Needed: a tie between the two inner wheel plates at the front of a rolling lift's floor frame, 3,000 a year.

Each front wheel runs on a pin between an outer rail and an inner plate. The pin sits in a 12 mm hole in the plate and ends flush with the plate's inner side; the hole must stay free of weld. The plates are 6 mm steel, 45 mm high, and their facing sides are 202 mm apart. Measure from the wheel axis, which lies 24.5 mm above the plates' underside.
- Weld to both plates; stay level with or above their underside, which is 7 mm off the floor.
- The plates end 18 mm ahead of the axis; don't stick out in front of them.
- Carry a strap loop of 6 mm rod, whose two feet stand 68 mm either side of the middle and 6 mm behind the axis. The strap pulls up with 1 kN.
- When one wheel rides over a bump, pass 0.7 kN of vertical force from one plate to the other.

The bump governs. Passing 0.7 kN between two plates 202 mm apart bends the tie by 0.7 x 101 = 71 Nm at each end. A box tube 30 mm wide, 20 mm high and 2.5 mm thick has a section modulus of about 1,200 mm³, so it sees some 59 MPa. The strap adds little: 500 N x 33 mm is 17 Nm.

I lay the tube on its broad side. That gives the rod feet a 30 mm wide top to be welded to. Centred on the axis, it reaches 15 mm forward and so stays behind the plates' ends. Its underside is flush with theirs.

At that height its top stands 1.5 mm above the lower edge of the pin holes, so a weld right round would run into them and block the wheel pins. At each end, leave the middle 16 mm of the top edge unwelded. With the 2.5 mm wall joined everywhere else, a section modulus of about 690 mm³ remains there, and the bump puts some 103 MPa on it, well under the 355 MPa yield of S355.

It is S355 like ordinary structural tube, sawn square to 202 mm and welded in, then coated with the frame. It needs no holes or bends.

CAD program (OpenSCAD, mm):

```openscad
// Cross tube. The origin is its middle, 14.5 mm below the wheel axis; z runs across the lift, x fore and aft.

$fn = 96;

TRACK = 127;  // from the lift's middle to the middle of a lifting arm
GAP = 52;     // room for a wheel between plate and rail
RAIL_T = 6;
RAIL_Y = TRACK + GAP / 2 + RAIL_T;
WHEEL_PLATE_Y = RAIL_Y - GAP - RAIL_T;
CROSS_TUBE = [30, 20, 2.5];

module rounded_rect(width, height, r) {
    offset(r = r)
        square([width - 2 * r, height - 2 * r], center = true);
}

// Along z, about its middle; the corner radius is one and a half walls.
module box_tube(width, height, wall, length) {
    linear_extrude(height = length, center = true)
        difference() {
            rounded_rect(width, height, 1.5 * wall);
            rounded_rect(width - 2 * wall, height - 2 * wall, 0.5 * wall);
        }
}

box_tube(CROSS_TUBE[0], CROSS_TUBE[1], CROSS_TUBE[2], 2 * WHEEL_PLATE_Y);
```
